- This is one half of the wall that hides the stand of a radiotherapy gantry.
- Datum: floor z = 0; gantry axis y = 0, y outward; the stand's post ends x = 0, x forward.
- Wall: 2,090 high, 1,050 to this side, 180 deep. The other half meets it at y = 0.
- Three M6 posts: y = 470, z = 300, 800, 1,380.
- A turning drum of 457 passes at y = 0, z = 1,190. A 100 mm cable opening is centred at y = 0, z = 90.
- A front cover is held by M6 screws at y = 625, z = 400 and 1,380.
- The rear closing sheet lies at x = −178, with M4 screws at y = 980, z = 150, 800, 1,450. One more at z = 2,055 reaches nuts in the top cap.
- Earth stud M5: y = 595, z = 200.
- Own weight and people leaning; wiped with disinfectant.
- 15 a year.

A tall, lightly loaded wall with one visible face suits 2 mm DC01 sheet, laser-cut, folded and powder-coated. Opened flat it is about 1.32 × 2.09 m, so it comes out of a standard 1.5 × 3 m sheet; the full wall would not.

Two folds stiffen the outer edge from floor to top: a 180 mm return at the outer edge, then a 100 mm rear flange. That flange also takes the closing sheet. It has three 5.4 mm holes for pressed-in M4 nuts, since nobody can hold a nut inside the closed wall. The fourth hole is plain, because its nut sits in the cap.

The inner edge stops 0.5 mm short of the middle. It carries half of a 492 mm drum opening, 17.5 mm clear of the drum, and half of the cable opening. The sheet starts 1 mm off the floor.

It weighs about 42 kg, or roughly 140 N on each post.

The posts alone are too weak for people leaning on the outer edge. From the posts to that edge, 580 mm, there is only flat 2 mm sheet: 300 N there bends it about 67 mm even if the post row clamped its whole height, and three M6 screws don't. So the return is fixed to the floor too, by two 9 mm holes at x = −28 and −148, z = 35. They take M8 screws into a tapped 80 × 80 × 10 steel angle, 160 mm long, that stands inside the wall and is held to the floor by two M10 anchors, 120 mm apart.

300 N at shoulder height, 1.4 m, puts 420 N m on this foot. That is 3.5 kN on each M8 screw, or 220 MPa where it bears on the sheet, which DC01 stands at a hole's edge. One anchor is pulled about as hard, so each must be rated for 5 kN in the floor as built. If the screws slip through their 0.5 mm of play, the edge tips 12 mm at that height; return, angle and anchors add a few more.

The angle and its anchors are asked of the stand's designer, and the same foot, mirrored, of the other half's. The wall hangs on its posts before the M8 screws are tightened; the anchors follow, through the open back.

The model, in OpenSCAD:

```openscad
// Near partition. The post ends lie at x = -1477 here, and this half lies on negative y; z counts from the floor.

$fn = 96;
eps = 0.1;

AXIS_Z = 1190;  // the drum's axis above the floor

// Clearance holes
CLEAR_M4 = 4.5;
CLEAR_M6 = 6.6;
CLEAR_M8 = 9;
CLINCH_HOLE = 5.4;

PARTITION_X = -1475;
PARTITION_D = 180;
PARTITION_HALF = 1050;
PARTITION_H = 2090;
PARTITION_POSTS = [for (z = [300, 800, 1380]) [-470, z]];  // y, z
PANEL_T = 2;
PANEL_R = 2;
PARTITION_BACK = PARTITION_X - PARTITION_D;
PLATE_BLOCKS = [for (z = [400, 1380]) [-625, z]];
DRUM_HOLE = 492;
PARTITION_EARTH = [-595, 200];
EARTH_HOLE = 5;
FLOOR_SCREWS = [for (s = [-1, 1]) [PARTITION_X - PARTITION_D / 2 + s * 60, 35]];  // x, z in the return: M8 into the floor angle, which holds the outer edge when people lean on it
PIT_HOLE_D = 100;
PIT_HOLE_Z = 90;

CAP_SCREWS = [[-(PARTITION_HALF - 70), PARTITION_H - 35]];
WING_SCREWS = [for (z = [150, 800, 1450]) [-(PARTITION_HALF - 70), z]];

PARTITION_Z0 = 1;     // gap under the sheet
MIDDLE_GAP = 0.5;     // from the middle of the partition to the sheet's edge
WING = 100;           // width of the wing at the back

// One skin of the bent sheet, filled, with its two bends at the outer end
module skin(inset, r) {
    translate([PARTITION_BACK + inset + r, -PARTITION_HALF + inset + r])
        offset(r = r)
            square([PARTITION_D - 2 * (inset + r), PARTITION_HALF]);
}

module partition_section() {
    difference() {
        skin(0, PANEL_R + PANEL_T);
        skin(PANEL_T, PANEL_R);
        // inner edge of the front
        translate([PARTITION_BACK - 1, -MIDDLE_GAP])
            square([PARTITION_D + 2, 50]);
        // edge of the wing
        translate([PARTITION_BACK - 1, -PARTITION_HALF + WING])
            square([PARTITION_D / 2, PARTITION_HALF]);
    }
}

// Round holes through a sheet near the given offset, drawn on XY
module bore(d, offset_z, points = [[0, 0]]) {
    for (p = points)
        translate([p.x, p.y, offset_z - 5])
            cylinder(d = d, h = 10);
}

difference() {
    translate([0, 0, PARTITION_Z0])
        linear_extrude(PARTITION_H - PARTITION_Z0)
            partition_section();

    // front and wing: points are y, z
    rotate([90, 0, 90]) {
        bore(DRUM_HOLE, PARTITION_X, [[0, AXIS_Z]], $fn = 360);
        bore(PIT_HOLE_D, PARTITION_X, [[0, PIT_HOLE_Z]], $fn = 180);
        bore(EARTH_HOLE, PARTITION_X, [PARTITION_EARTH]);
        bore(CLEAR_M6, PARTITION_X, concat(PARTITION_POSTS, PLATE_BLOCKS));
        bore(CLINCH_HOLE, PARTITION_BACK, WING_SCREWS);
        bore(CLEAR_M4, PARTITION_BACK, CAP_SCREWS);
    }

    // return: points are x, z
    rotate([90, 0, 0])
        bore(CLEAR_M8, PARTITION_HALF, FLOOR_SCREWS);
}
```
